- Job: body of a 6 V hobby servo; holds motor, gear pins, potentiometer and board. Dust, oil film. 20,000 a year.
- Datum, mm: case centre, z from the floor, y toward the cable.
- Outline 63×32, ends R31. Cover meets it at z 4.5, top case at 37.5; four 2.5 screws pass at 25.4×50.2.
- Motor 24.4×30.8, y −14.2, face z 35.5; boss 6.4×1.6; M3 holes 17 apart across; pinion 5.1 across, to z 40.9; shaft's end z 41.
- Pins 2.5: y −1, z 36.1–39; y −15.1, z 42.8–46.2. Up to 80 N sideways.
- First gear 22.9 across, y −1, above z 38, its underside recessed to z 39, 16.6 across. Second gear, hollow, 12 inside, y −15.1, above z 40.5.
- Bearing bore 9, y 16, z 40.8–44.8; 130 N.
- Potentiometer 16×6.5, y 16, face z 35.5; bush 6×5, shaft 4 up through it; tab 2.4×1.2, y 23; terminal plate 10 wide, toward −y; two 2.2 screws with 6 mm collars, 20.4 apart across.
- Board rests at z 22.2; screws (−10.6, 3.8), (6.7, 24.3).
- Grommet in the +y wall, its neck squeezed to 8×4, above the lower seam.

Motor, potentiometer, lower bearing and the pins' feet are all held by one deck, so I mould deck and walls together in glass-filled nylon, which stays stiff under the pin and bearing loads. Walls and deck are 2 mm.

The second pin stands only 0.9 mm from the motor's axis, right above its pinion. A bridge therefore spans the pinion, with its underside at z 41.6, 0.7 mm clear of the pinion and 0.6 mm of the shaft's end, and carries that pin's boss. It fits inside the hollow gear.

Both pin seats are round, 2.52 mm, so that the wall takes the load; four crush ribs in each only grip. The bearing slides onto a hollow boss of 8.98 mm, and the potentiometer's bush sits inside it.

Below the deck, a curved partition and ribs steady the motor. The potentiometer's two screw bosses end 0.2 mm short of its back, so that the screw collars nip it. The long screw columns are cored from both ends and meet at z 21, which keeps the core pins short.

The model, in CadQuery:

```python
"""Middle case."""

import math
import cadquery as cq

LENGTH = 63
WIDTH = 32
END_R = 31
CORNER_R = 2.2
LOWER_SEAM = 4.5
UPPER_SEAM = 37.5
DRAFT, SHOW_DRAFT = 0.5, 1
WALL = 2
RIB = 1.5
LIP_T, LIP_H, LIP_PLAY, LIP_DRAFT = 1.2, 1.5, 0.1, 5
LIP_SIDE, LIP_END = 42, 17  # lengths of the locating lips
LEAD_IN, BLEND = 0.3, 0.5
SLIP = 0.05  # play on each side in a moulded seat
CLOSE_PLAY, CRUSH, CRUSH_W = 0.02, 0.12, 0.4
SCREW_PITCH_X, SCREW_PITCH_Y = 25.4, 50.2
SCREW_CLEAR_D = 2.8
COLUMN_R = 2.6
COLUMN_MEET_Z = 21
STAGE_1 = dict(module=0.4, pinion=10, wheel=56, shift=0.4)
STAGE_2 = dict(module=0.6, pinion=10, wheel=37, shift=0.2)
STAGE_4 = dict(module=1, pinion=10, wheel=24, shift=0.2)


def centre_distance(stage):
    return stage["module"] * (stage["pinion"] + stage["wheel"]) / 2


def wheel_tip_r(stage):
    return stage["module"] * (stage["wheel"] / 2 + 1 - stage["shift"])


def run(height, draft=DRAFT):
    """How far a drafted wall leans over that height."""
    return height * math.tan(math.radians(draft))


OUTPUT_Y = 16
CENTRE_Y = OUTPUT_Y - centre_distance(STAGE_4)
END_Y = CENTRE_Y - centre_distance(STAGE_2)
MOTOR_Y = CENTRE_Y - centre_distance(STAGE_1)
DECK_UNDER = UPPER_SEAM - WALL
SEAM_INSET = run(UPPER_SEAM - LOWER_SEAM)
GEAR_1_Z = 38
WHEEL_1_W = 2.1
WEB_1_T = 1.1
HUB_R = 3
OUTPUT_Z = 44.2
SKIRT_H = 3.4
TIP_CLEAR = 0.3
PIN_D = 2.5
CENTRE_PIN_Z = 36.1
END_PIN_Z = 42.8
PIN_RIBS, PIN_BOSS_R = 4, 2.7
BRIDGE_R, BRIDGE_UNDER, BRIDGE_T, BRIDGE_BOSS_Z = 4.8, 41.6, 1.5, 46.2
BEARING_BORE = 9
BEARING_W = 4
LOWER_BEARING_Z = OUTPUT_Z - SKIRT_H
SHOULDER_D = 10.2
MOTOR_D = 24.4
MOTOR_BOSS_D = 6.4
MOTOR_SCREW_PITCH = 17
MOTOR_SCREW_D = 3
POCKET_PLAY = 0.2
POCKET_Z = 7
POCKET_WEB_Y = -6.3
POT_D, POT_H, POT_BUSH_D, POT_BUSH_H = 16, 6.5, 6, 5
POT_SHAFT_D = 4
POT_TAB_W = 2.4
POT_TAB_T = 1.2
POT_TAB_R = 7
POT_PLATE_W = 10
POT_SCREW_PITCH = 20.4
POT_RING_H, POT_PLAY, POT_NIP, POT_BOSS_R, POT_PILOT_D, POT_PILOT_DEEP = 3, 0.15, 0.2, 2.4, 1.9, 7.1
BOARD_T = 1.2
BOARD_Y = 14
BOARD_Z = 21
BOARD_HOLES_AT = ((10.6, -10.2), (-6.7, 10.3))
BOARD_BOSS_R = 2.2
BOARD_PILOT_D = 1.8
SIDE_LEDGE_Y, END_LEDGE_X, LEDGE_L = 2.4, -7.3, 4.2  # in the case's frame
NOTCH_W = 8
NOTCH_H = 4
NOTCH_DRAFT = 3
SCREW_SPOTS = [(i * SCREW_PITCH_X / 2, j * SCREW_PITCH_Y / 2) for j in (-1, 1) for i in (-1, 1)]
MOTOR_SCREW_SPOTS = [(i * MOTOR_SCREW_PITCH / 2, MOTOR_Y) for i in (-1, 1)]
POT_SCREW_SPOTS = [(i * POT_SCREW_PITCH / 2, OUTPUT_Y) for i in (-1, 1)]
BOARD_SCREW_SPOTS = [(-x, BOARD_Y + y) for x, y in BOARD_HOLES_AT]


def turned(points, x=0, y=0):
    """A round feature about the upright at x, y, from its half section. A point is (radius, z)."""
    return cq.Workplane("XZ", origin=(x, y, 0)).polyline(points).close().revolve(360, (0, 0, 0), (0, 1, 0))


def bore(d, mouth, floor, x=0, y=0, taper=0):
    """A hole from z = mouth to z = floor, with a lead-in at its mouth."""
    r, lead = d / 2, math.copysign(LEAD_IN, floor - mouth)
    return turned([(0, mouth), (r + LEAD_IN, mouth), (r, mouth + lead), (r - run(abs(floor - mouth), taper), floor), (0, floor)], x, y)


def bar(width, length, x, y, start, end, angle=DRAFT):
    """A rectangle, raised or sunk from z = start to z = end, its walls leaning in by angle."""
    if angle < 0:
        wider = 2 * run(abs(end - start), -angle)
        return bar(width + wider, length + wider, x, y, end, start, -angle)
    return cq.Workplane("XY", origin=(x, y, start)).rect(width, length).extrude(end - start, taper=angle)


def post(r, x, y, start, end, angle=DRAFT):
    """A circle, raised or sunk from z = start to z = end, its wall leaning in by angle."""
    height = abs(end - start)
    way = cq.Vector(0, 0, math.copysign(1, end - start))
    return cq.Workplane(obj=cq.Solid.makeCone(r, r - run(height, angle), height, cq.Vector(x, y, start), way))


def plan(inset=0):
    """The case seen from above, drawn in by inset."""
    half, centre = WIDTH / 2 - inset, LENGTH / 2 - END_R
    corner = centre + math.sqrt((END_R - inset) ** 2 - half**2)
    tip = LENGTH / 2 - inset
    return (
        cq.Sketch()
        .arc((-half, -corner), (0.0, -tip), (half, -corner))
        .segment((half, -corner), (half, corner))
        .arc((half, corner), (0.0, tip), (-half, corner))
        .close()
        .assemble()
        .reset()
        .vertices()
        .fillet(max(CORNER_R - inset, 0.6))
        .reset()
    )


def room_plan(inset, boss_r):
    """The room inside the walls, which leaves a screw boss standing in each corner."""
    return (
        plan(inset)
        .push(SCREW_SPOTS)
        .circle(boss_r, mode="s")
        .reset()
        .clean()
        .vertices()
        .fillet(2 * BLEND)
        .reset()
    )


def crush_ribs(d, ribs, z, height, y=0):
    """The ribs that grip a part of diameter d in its close seat."""
    return (
        cq.Workplane("XY", origin=(0, y, z))
        .polarArray((d - CRUSH + CRUSH_W) / 2, 0, 360, ribs)
        .rect(CRUSH_W, CRUSH_W)
        .extrude(height)
    )


def notch():
    """The cable's notch in the end wall, carried on outward."""
    return bar(NOTCH_W, LENGTH, 0, LENGTH - 2 * WALL, LOWER_SEAM, LOWER_SEAM + NOTCH_H, NOTCH_DRAFT)


def pinion_room():
    """The seat for the motor's boss, and the room under the bridge."""
    r = MOTOR_BOSS_D / 2 + SLIP
    return turned([(0, DECK_UNDER), (r + LEAD_IN, DECK_UNDER), (r, DECK_UNDER + LEAD_IN), (r, UPPER_SEAM),
                   (r - run(BRIDGE_UNDER - UPPER_SEAM, SHOW_DRAFT), BRIDGE_UNDER), (0, BRIDGE_UNDER)], y=MOTOR_Y)


pocket_r, pot_r, pot_under = MOTOR_D / 2 + POCKET_PLAY, POT_D / 2 + POT_PLAY, DECK_UNDER - POT_H + POT_NIP
into_wall = WIDTH - WALL
case = (
    cq.Workplane("XY", origin=(0, 0, LOWER_SEAM))
    .placeSketch(plan())
    .extrude(UPPER_SEAM - LOWER_SEAM, taper=DRAFT)
)
room = (
    cq.Workplane("XY", origin=(0, 0, LOWER_SEAM))
    .placeSketch(room_plan(WALL, COLUMN_R))
    .extrude(DECK_UNDER - LOWER_SEAM, taper=DRAFT)
    .faces(">Z")
    .edges()
    .fillet(BLEND)
)
case = case.cut(room).cut(notch())

# Motor pocket: a curved partition and three ribs
end_rib = LENGTH / 2 - WALL / 2 + MOTOR_Y
pocket = (
    post(pocket_r + WALL, 0, MOTOR_Y, DECK_UNDER, POCKET_Z)
    .intersect(bar(WIDTH, LENGTH, 0, POCKET_WEB_Y + LENGTH / 2, DECK_UNDER, POCKET_Z))
    .union(bar(into_wall, WALL, 0, POCKET_WEB_Y + WALL / 2, DECK_UNDER, POCKET_Z))
    .union(bar(into_wall, RIB, 0, MOTOR_Y, DECK_UNDER, POCKET_Z))
    .union(bar(RIB, end_rib, 0, MOTOR_Y - end_rib / 2, DECK_UNDER, POCKET_Z))
    .cut(post(pocket_r, 0, MOTOR_Y, DECK_UNDER, POCKET_Z, -DRAFT))
)
case = case.union(pocket)

# The board is screwed to two bosses, each tied to the wall, and rests on a ledge at its other two corners
(_, side_y), (end_x, _) = BOARD_SCREW_SPOTS
wall_x, wall_y = into_wall / 2, LENGTH / 2 - WALL
board_top = BOARD_Z + BOARD_T
for x, y in ((wall_x - LEDGE_L / 2, SIDE_LEDGE_Y), (LEDGE_L / 2 - wall_x, side_y)):
    case = case.union(bar(LEDGE_L, RIB, x, y, board_top, DECK_UNDER, -DRAFT))
for x in (END_LEDGE_X, end_x):
    case = case.union(bar(RIB, LEDGE_L, x, wall_y - LEDGE_L / 2, board_top, DECK_UNDER, -DRAFT))
for x, y in BOARD_SCREW_SPOTS:
    case = case.union(post(BOARD_BOSS_R, x, y, board_top, DECK_UNDER, -DRAFT))
for x, y in BOARD_SCREW_SPOTS:
    case = case.cut(bore(BOARD_PILOT_D, board_top, DECK_UNDER, x, y, DRAFT))

# Potentiometer pocket, open toward the terminals; its two bosses end short, so that the screws' collars nip it
ring = cq.Solid.makeCone(pot_r + RIB - 0.1, pot_r + RIB, POT_RING_H, cq.Vector(0, OUTPUT_Y, DECK_UNDER - POT_RING_H))
case = case.union(cq.Workplane(obj=ring)).union(bar(into_wall, RIB, 0, OUTPUT_Y, DECK_UNDER, pot_under))
for x, y in POT_SCREW_SPOTS:
    case = case.union(post(POT_BOSS_R, x, y, DECK_UNDER, pot_under))
nest_l = pot_r + 2 * RIB
nest = post(pot_r, 0, OUTPUT_Y, DECK_UNDER, pot_under, -DRAFT).union(
    bar(POT_PLATE_W + 1, nest_l, 0, OUTPUT_Y - nest_l / 2, DECK_UNDER, pot_under, -DRAFT)
)
case = case.cut(nest)
for x, y in POT_SCREW_SPOTS:
    case = case.cut(bore(POT_PILOT_D, pot_under, pot_under + POT_PILOT_DEEP, x, y))

# On the deck: lips, the centre pin's boss, and the bridge over the pinion with the end pin's boss
lip_inset, lip_top = SEAM_INSET + WALL + LIP_PLAY, UPPER_SEAM + LIP_H
for side in (-1, 1):
    lip_x = side * (WIDTH / 2 - lip_inset - LIP_T / 2)
    case = case.union(bar(LIP_T, LIP_SIDE, lip_x, 0, UPPER_SEAM, lip_top, LIP_DRAFT))
    arc_y = side * (LENGTH / 2 - END_R)
    end_lip = (
        bar(LIP_END, LENGTH / 2, 0, side * LENGTH / 2, UPPER_SEAM, lip_top, LIP_DRAFT)
        .intersect(post(END_R - lip_inset, 0, arc_y, UPPER_SEAM, lip_top, LIP_DRAFT))
        .cut(post(END_R - lip_inset - LIP_T, 0, arc_y, UPPER_SEAM, lip_top, -LIP_DRAFT))
    )
    case = case.union(end_lip)
centre_boss_z = GEAR_1_Z + WHEEL_1_W - WEB_1_T
centre_boss = cq.Solid.makeCone(HUB_R, PIN_BOSS_R, centre_boss_z - UPPER_SEAM, cq.Vector(0, CENTRE_Y, UPPER_SEAM))
case = case.union(cq.Workplane(obj=centre_boss))
for y, r, top in ((MOTOR_Y, BRIDGE_R, BRIDGE_UNDER + BRIDGE_T), (END_Y, PIN_BOSS_R, BRIDGE_BOSS_Z)):
    bridge = post(r, 0, y, UPPER_SEAM, top, SHOW_DRAFT).cut(
        post(wheel_tip_r(STAGE_1) + TIP_CLEAR, 0, CENTRE_Y, UPPER_SEAM, top, -SHOW_DRAFT)
    )
    case = case.union(bridge)
case = case.cut(pinion_room())
for y, mouth, floor in ((CENTRE_Y, centre_boss_z, CENTRE_PIN_Z), (END_Y, BRIDGE_BOSS_Z, END_PIN_Z)):
    case = case.cut(bore(PIN_D + CLOSE_PLAY, mouth, floor, y=y))
    case = case.union(crush_ribs(PIN_D, PIN_RIBS, floor, mouth - floor - LEAD_IN, y))

# Output boss: the lower bearing slides onto it; the potentiometer's bush and shaft are inside
seat_r, shoulder_r, boss_top = (BEARING_BORE - CLOSE_PLAY) / 2, SHOULDER_D / 2, LOWER_BEARING_Z + BEARING_W
bush_r, bush_top = POT_BUSH_D / 2 + POT_PLAY / 2, DECK_UNDER + POT_BUSH_H
output_boss = turned([(0, DECK_UNDER), (shoulder_r + 2 * BLEND, DECK_UNDER), (shoulder_r + 2 * BLEND, UPPER_SEAM),
                      (shoulder_r + run(LOWER_BEARING_Z - UPPER_SEAM, SHOW_DRAFT), UPPER_SEAM), (shoulder_r, LOWER_BEARING_Z), (seat_r, LOWER_BEARING_Z),
                      (seat_r, boss_top - LEAD_IN), (seat_r - LEAD_IN, boss_top), (0, boss_top)], y=OUTPUT_Y)
# the foot of the shoulder is the second largest circle
output_boss = output_boss.edges(cq.selectors.RadiusNthSelector(-2)).fillet(BLEND)
case = case.union(output_boss)
case = case.cut(turned([(0, DECK_UNDER), (bush_r + LEAD_IN, DECK_UNDER), (bush_r, DECK_UNDER + LEAD_IN), (bush_r, bush_top),
                        (POT_SHAFT_D / 2 + 0.4, boss_top), (0, boss_top)], y=OUTPUT_Y))

# Through the deck: the window for the potentiometer's tab, and the motor's screws
deck = cq.Workplane("XY", origin=(0, 0, DECK_UNDER))
case = case.cut(
    deck.center(0, OUTPUT_Y + POT_TAB_R).rect(POT_TAB_W + POT_PLAY, POT_TAB_T + 2 * POT_PLAY).extrude(WALL)
)
case = case.cut(
    cq.Workplane("XY", origin=(0, 0, DECK_UNDER))
    .pushPoints(MOTOR_SCREW_SPOTS)
    .circle(MOTOR_SCREW_D / 2 + 0.1)
    .extrude(WALL)
)

# Screw columns, cored from both ends
waist_r = SCREW_CLEAR_D / 2
for x, y in SCREW_SPOTS:
    case = case.cut(turned([(0, LOWER_SEAM), (waist_r + run(COLUMN_MEET_Z - LOWER_SEAM), LOWER_SEAM), (waist_r, COLUMN_MEET_Z),
                            (waist_r + run(UPPER_SEAM - COLUMN_MEET_Z), UPPER_SEAM), (0, UPPER_SEAM)], x, y))

result = case
```
